The last-but-one link of a 165 kg robot swings about the wrist's cross axis (y) and carries the tool's drive on its front (x). Origin: the wrist centre.

- Right: reducer seat at y = −106, pilot 196 mm, twelve M10 on 216 mm, with four M8 holding screws and two 10 mm dowels on the same circle. It passes 2,400 N m at peak.
- Front: reducer seat at x = 178, pilot 160 mm, eight M8 on 180 mm. Its gears reach back to x = 150 within a 110 mm circle.
- Left: two bearing sleeves, 65 mm with 90 mm flanges seated at y = 88, at x = 0 and 112.5, each held by four M5 on 78 mm.
- A pair of bevel gears, each 62 mm across, joins the shaft at x = 112.5 to the front reducer. Their axes cross at x = 112.5, y = 0.
- Spur gears of 122.5 and 112.5 mm tip diameter turn on the sleeves' axes at y = 101 to 115, under a removable cover.
- Between the sides stands the fixed wrist barrel, 132 mm across at its left end, which is at y = 72.
- The gears and the front reducer share grease, which must not leak.
- 2,000 a year.

The link must hold the barrel from both sides, carry a reducer in front and be a gearbox as well. One ductile-iron sand casting does all this without a bolted joint between the three.

A ring on the right takes the cross-axis reducer. It is about 28 mm deep, enough for M10 threads of 20.5 mm. On the left, an oval case holds the spur gears with 3 mm round their tips. Its rim, about 15 mm wide round the larger gear, takes the cover's M6 screws. The case's inner side clears the barrel by about 2.6 mm.

A single core forms the gear room, the front shaft's well and the room behind the front reducer. The grease passes between them, and the core rests in the openings on three sides. Those same three sides are the only ones machined.

The floor behind the front reducer is milled to x = 149, as its gears run 1 mm away and a cast face could touch them. Outside walls have 1° of draft, and the case tapers toward the tool.

The model, in CadQuery:

```python
"""Tilting housing."""

import math
import cadquery as cq

X, Y = (1, 0, 0), (0, 1, 0)


def spaced(count, first=0):
    return [first + k * 360 / count for k in range(count)]


def polar(radius, angle):
    return radius * math.cos(math.radians(angle)), radius * math.sin(math.radians(angle))


def spots(screws, x=0, y=0):
    return [(x + u, y + v) for u, v in (polar(screws["circle"] / 2, angle) for angle in screws["angles"])]


DRAFT = 1
LEAD = 0.8  # lead-in of bores and shaft ends
PITCH = {3: 0.5, 4: 0.7, 5: 0.8, 6: 1, 8: 1.25, 10: 1.5, 12: 1.75, 16: 2, 20: 2.5, 24: 3}
GREASE = dict(d=10, pitch=1)  # DIN 71412 nipples and DIN 906 plugs, M10x1
J5_GEAR = dict(flange=236, body=196, near=36, case_screws=dict(d=10, circle=216, angles=spaced(12, 15)))
J6_GEAR = dict(flange=200, body=160, far=22, case_screws=dict(d=8, circle=180, angles=spaced(8, 22.5)))
J5_HOLDING = dict(d=8, circle=216, angles=[60, 120, 240, 300])
J5_DOWELS = dict(d=10, circle=216, angles=[0, 180])
J5_FACE = -70
CROSS_GEARS = dict(module=2.5, teeth=47), dict(module=2.5, teeth=43)
CROSS_X = CROSS_GEARS[0]["module"] * (CROSS_GEARS[0]["teeth"] + CROSS_GEARS[1]["teeth"]) / 2
J6_FACE = 200
NOSE_X = J6_FACE - J6_GEAR["far"]
CRANK_ROOM_D, CRANK_ROOM_X, CRANK_ROOM_STOCK = 112, 149, 2
OVAL_FLANK = [(56, 17, 60), (138, 23, 40)]  # rounds that taper the case toward the flange: x, z, radius
OVAL_R = 79
OVAL_END = 28
OVAL_Y = (75, 112)
OVAL_FLOOR = 88
OVAL_SCREWS = [(x, side * z) for x, z in ((-65, 30), (22, 68), (74, 64), (157, 49)) for side in (1, -1)]
RING_Y = (J5_FACE - J5_GEAR["near"], -78)
SLEEVE_D, SLEEVE_Y, SLEEVE_FLANGE = 65, (36, 94), 90
SLEEVE_SCREWS = dict(d=5, circle=78, angles=spaced(4, 45))


def facing(point, way):
    """The plane through point that looks along way."""
    return cq.Plane(point, Y if abs(way[0]) > 0.9 else X, way)


def outline(points):
    """A sketch through the points; a third number rounds that corner."""
    corners = [p[:2] for p in points]
    sketch = cq.Sketch().polygon(corners + corners[:1])
    for p in points:
        if len(p) > 2:
            sketch = sketch.vertices(cq.selectors.NearestToPointSelector((p[0], p[1], 0))).fillet(p[2]).reset()
    return sketch


def belted(circles, plane):
    """The outline of a belt round circles (x, y, radius), given anticlockwise."""
    spans = []
    for (x0, y0, r0), (x1, y1, r1) in zip(circles, circles[1:] + circles[:1]):
        angle = math.degrees(math.atan2(y1 - y0, x1 - x0) - math.acos((r0 - r1) / math.hypot(x1 - x0, y1 - y0)))
        (u0, v0), (u1, v1) = polar(r0, angle), polar(r1, angle)
        spans.append(((x0 + u0, y0 + v0), (x1 + u1, y1 + v1)))
    belt = cq.Workplane(plane).moveTo(*spans[0][0])
    for (_, b), (c, _) in zip(spans, spans[1:] + spans[:1]):
        belt = belt.lineTo(*b).tangentArcPoint(c, relative=False)
    return belt.close()


def plug(points, plane):
    """A solid of revolution about the plane's normal, from points (radius, height, corner radius if any), solid to the axis."""
    section = cq.Plane(plane.origin, plane.xDir, -plane.yDir)
    profile = outline([(0, points[0][1]), *points, (0, points[-1][1])])
    return cq.Workplane(section).placeSketch(profile).revolve(360, (0, 0, 0), (0, 1, 0))


def ridged(start, end, reach):
    """The room between two end faces square to Y, which lean in with draft from the parting; they lie at start and end where they reach furthest."""
    lean = reach * math.tan(math.radians(DRAFT))
    points = [(start + lean, -2 * reach), (end - lean, -2 * reach), (end + lean, 0), (end - lean, 2 * reach), (start + lean, 2 * reach), (start - lean, 0)]
    return cq.Workplane("YZ").polyline(points).close().extrude(1500, both=True)


def tapped(body, plane, points, d, depth, pitch=None, drilled=None):
    """Cuts tapped holes: the thread, and the core hole drilled below it."""
    pitch = pitch or PITCH[d]
    return (
        body.copyWorkplane(cq.Workplane(plane))
        .pushPoints(points).hole(d - pitch, drilled or depth + 2 * pitch)
        .pushPoints(points).hole(d, depth)
    )


ALONG_X = facing((0, 0, 0), X)
ALONG_Y = facing((0, 0, 0), Y)
CROSS_AXIS = facing((CROSS_X, 0, 0), Y)
CROSS_SPOTS = [(0, 0), (CROSS_X, 0)]
J6_PORT, J6_PORT_SUNK = [(140, 0)], -8
CROSS_ROOMS = [gear["module"] * (gear["teeth"] + 2) / 2 + 3 for gear in CROSS_GEARS]


def oval(plane):
    """The outline of the spur gear case."""
    return belted([(0, 0, OVAL_R), *[(x, way * z, r) for way in (-1, 1) for x, z, r in OVAL_FLANK[::-way]]], plane)


def gear_room(plane, waist=60):
    """The outline round both gears, its waist rounded."""
    r0, r1 = CROSS_ROOMS
    a, b = r0 + waist, r1 + waist
    x = (CROSS_X**2 + a**2 - b**2) / (2 * CROSS_X)
    y = math.sqrt(a**2 - x**2)
    x0, y0 = x * r0 / a, y * r0 / a
    x1, y1 = CROSS_X + (x - CROSS_X) * r1 / b, y * r1 / b
    return (
        cq.Workplane(plane)
        .moveTo(x0, y0)
        .threePointArc((x, y - waist), (x1, y1))
        .threePointArc((CROSS_X + r1, 0), (x1, -y1))
        .threePointArc((x, waist - y), (x0, -y0))
        .threePointArc((-r0, 0), (x0, y0))
        .close()
    )


def tilt_body():
    cheek = (
        oval(facing((0, OVAL_Y[0] - 5, 0), Y)).extrude(60)
        .union(
            cq.Workplane("XY", origin=(NOSE_X - 30, OVAL_Y[0] - 5, -OVAL_END))
            .box(40, OVAL_Y[1] - OVAL_Y[0] + 15, 2 * OVAL_END, centered=False)
        )
        .intersect(ridged(OVAL_Y[0] + 1, OVAL_Y[1] + 2, OVAL_R))
    )
    ring = (
        cq.Workplane(facing((0, RING_Y[0] - 10, 0), Y))
        .circle(J5_GEAR["flange"] / 2 + 2)
        .extrude(RING_Y[1] - RING_Y[0] + 20)
        .intersect(ridged(RING_Y[0] - 2, RING_Y[1], J5_GEAR["flange"] / 2))
    )
    web = (
        cq.Workplane("XY")
        .placeSketch(outline([(CROSS_X, 85), (CROSS_X, -60, 15), (92, -84, 8), (92, -102, 8), (NOSE_X - 8, -97, 10), (NOSE_X - 8, 85)]))
        .extrude(50, taper=DRAFT)
        .mirror("XY", union=True)
    )
    flange_r = J6_GEAR["flange"] / 2
    return (
        plug([(36, 122), (70, 138, 10), (flange_r, 156, 6), (flange_r, NOSE_X + 10)], ALONG_X)
        .union(web)
        .union(plug([(10, -22), (41, -14, 10), (41, 85)], CROSS_AXIS))
        .union(cheek)
        .union(ring)
    )


def tilt_cores():
    floor = CRANK_ROOM_X + CRANK_ROOM_STOCK
    passage = (
        cq.Workplane("XY", origin=(135, 0, -12))
        .box(20, SLEEVE_Y[0] + 3.5, 24, centered=False)
        .edges("|X").fillet(3)
    )
    ring_r = J5_GEAR["body"] / 2 - 4
    return (
        gear_room(facing((0, OVAL_FLOOR + 2, 0), Y)).extrude(70)
        .union(plug([(34, -8, 8), (34, SLEEVE_Y[0] + 4), (29, SLEEVE_Y[0] + 4), (29, 100)], CROSS_AXIS))
        .union(plug([(33, 126), (33, floor), (61, floor, 3), (61, NOSE_X + 50)], ALONG_X))
        .union(passage)
        .union(plug([(29, -160), (29, RING_Y[0] - 10), (ring_r, RING_Y[0] - 5), (ring_r, RING_Y[1] + 3), (29, RING_Y[1] + 8), (29, 100)], ALONG_Y))
    )


housing = tilt_body().cut(tilt_cores())

# cover face and both reducer faces
housing = housing.intersect(
    cq.Workplane("XY", origin=(-150, RING_Y[0], -150))
    .box(NOSE_X + 150, OVAL_Y[1] - RING_Y[0], 300, centered=False)
)

# gear side: sleeve seats and bores, sleeve and cover threads
sleeve_r = SLEEVE_D / 2
sleeve_lead = [(sleeve_r + LEAD, OVAL_FLOOR), (sleeve_r, OVAL_FLOOR - LEAD)]
housing = (
    housing.copyWorkplane(cq.Workplane(facing((0, OVAL_FLOOR + 4, 0), Y)))
    .pushPoints(CROSS_SPOTS).hole(SLEEVE_FLANGE + 4, 4)
    .cut(plug([*sleeve_lead, (sleeve_r, OVAL_Y[0] - 3)], ALONG_Y))
    .cut(plug([*sleeve_lead, (sleeve_r, SLEEVE_Y[0] + 2)], CROSS_AXIS))
)
sleeve_spots = [p for spot in CROSS_SPOTS for p in spots(SLEEVE_SCREWS, *spot)]
housing = tapped(housing, facing((0, OVAL_FLOOR, 0), Y), sleeve_spots, SLEEVE_SCREWS["d"], 8)
housing = tapped(housing, facing((0, OVAL_Y[1], 0), Y), OVAL_SCREWS, 6, 14)

# reducer side: J5 pilot, case and holding threads, dowel holes, J6 grease inlet
reducer_side = facing((0, RING_Y[0], 0), (0, -1, 0))
pilot_r = J5_GEAR["body"] / 2
housing = housing.cut(plug([(pilot_r + LEAD, RING_Y[0]), (pilot_r, RING_Y[0] + LEAD), (pilot_r, RING_Y[1] + 3)], ALONG_Y))
housing = tapped(housing, reducer_side, spots(J5_GEAR["case_screws"]), J5_GEAR["case_screws"]["d"], 20.5)
housing = tapped(housing, reducer_side, spots(J5_HOLDING), J5_HOLDING["d"], 16)
housing = (
    housing.copyWorkplane(cq.Workplane(reducer_side))
    .pushPoints(spots(J5_DOWELS)).hole(J5_DOWELS["d"], 13)
    .pushPoints(J6_PORT).hole(20, -J6_PORT_SUNK)
)
housing = tapped(housing, facing((0, RING_Y[0] - J6_PORT_SUNK, 0), (0, -1, 0)), J6_PORT, depth=10, drilled=68, **GREASE)

# nose: J6 pilot, crank room, case threads
pilot_r = J6_GEAR["body"] / 2
housing = housing.cut(
    plug([(pilot_r + LEAD, NOSE_X), (pilot_r, NOSE_X - LEAD), (pilot_r, NOSE_X - 21), (CRANK_ROOM_D / 2, NOSE_X - 21), (CRANK_ROOM_D / 2, CRANK_ROOM_X)], ALONG_X)
)
housing = tapped(housing, facing((NOSE_X, 0, 0), X), spots(J6_GEAR["case_screws"]), J6_GEAR["case_screws"]["d"], 15)

result = housing
```
